Round the foot of a robot arm runs an acrylic light band, and a self-adhesive LED strip, 10 mm wide and 2 mm thick, has to shine outward into it from a support inside. From the arm's axis and the plate underneath, the band's opening is 190 mm square with 50 mm corner radii and 12 mm high, a flat cover closes it at 12 mm, and the arm's foot fills a circle of 149 mm. The strip's 4 mm lead must get inward to a 14 mm hole in the plate, 82 mm from the axis toward the middle of one side. It is dry indoors, the strip gives off 8 W, no outside load acts, and 60 are built a year.

The strip needs an upright wall that follows the opening at an even distance, or the light will be patchy. A hoop 184 mm square with 47 mm corners does that: it stands 3 mm inside the band, and 1 mm is left in front of the LEDs.

It is printed in white PA12. It could also be milled from 12 mm plate, but over nine tenths of the plate would go to waste, most of it as the loose middle, and the thin wall would chatter under the cutter. A mould is more than 60 a year can carry.

The wall is 2.5 mm thick and 12 mm high, so the cover holds it down and no screws are needed. A lip at the bottom, 0.9 mm high, reaches to within 0.3 mm of the band and centres the hoop; the 10 mm strip fits above it. The lead passes through a notch 14 mm wide, 23 mm aside from the hole so that it can bend gently. The notch stops 2 mm above the bottom, which keeps the hoop closed.

The model, in FreeCAD:

```python
"""LED carrier. A hoop for the LED strip, held down by the cover; its lip centres it in the light band, and the strip's lead passes through its notch."""

import FreeCAD as App
import Part
from FreeCAD import Vector

BAND_T = 12


def slab(length, width, z0, z1, radius=0, at=(0, 0)):
    corner = Vector(at[0] - length / 2, at[1] - width / 2, z0)
    box = Part.makeBox(length, width, z1 - z0, corner)
    if not radius:
        return box
    upright = [e for e in box.Edges if abs(e.CenterOfMass.z - (z0 + z1) / 2) < 1e-4]
    return box.makeFillet(radius, upright)


w = 184
r = 47
wall = 2.5
gap = 3  # to the light band
lip = 0.9
lead_at = 23

part = slab(w, w, 0, BAND_T, r)
lip_width = w + 2 * (gap - 0.3)
part = part.fuse(slab(lip_width, lip_width, 0, lip, r + gap - 0.3))
inner_width = w - 2 * wall
part = part.cut(slab(inner_width, inner_width, 0, BAND_T, r - wall))
part = part.cut(slab(10, 14, 2, BAND_T, at=(-w / 2, lead_at)))

result = part.removeSplitter()
Part.show(result)
```
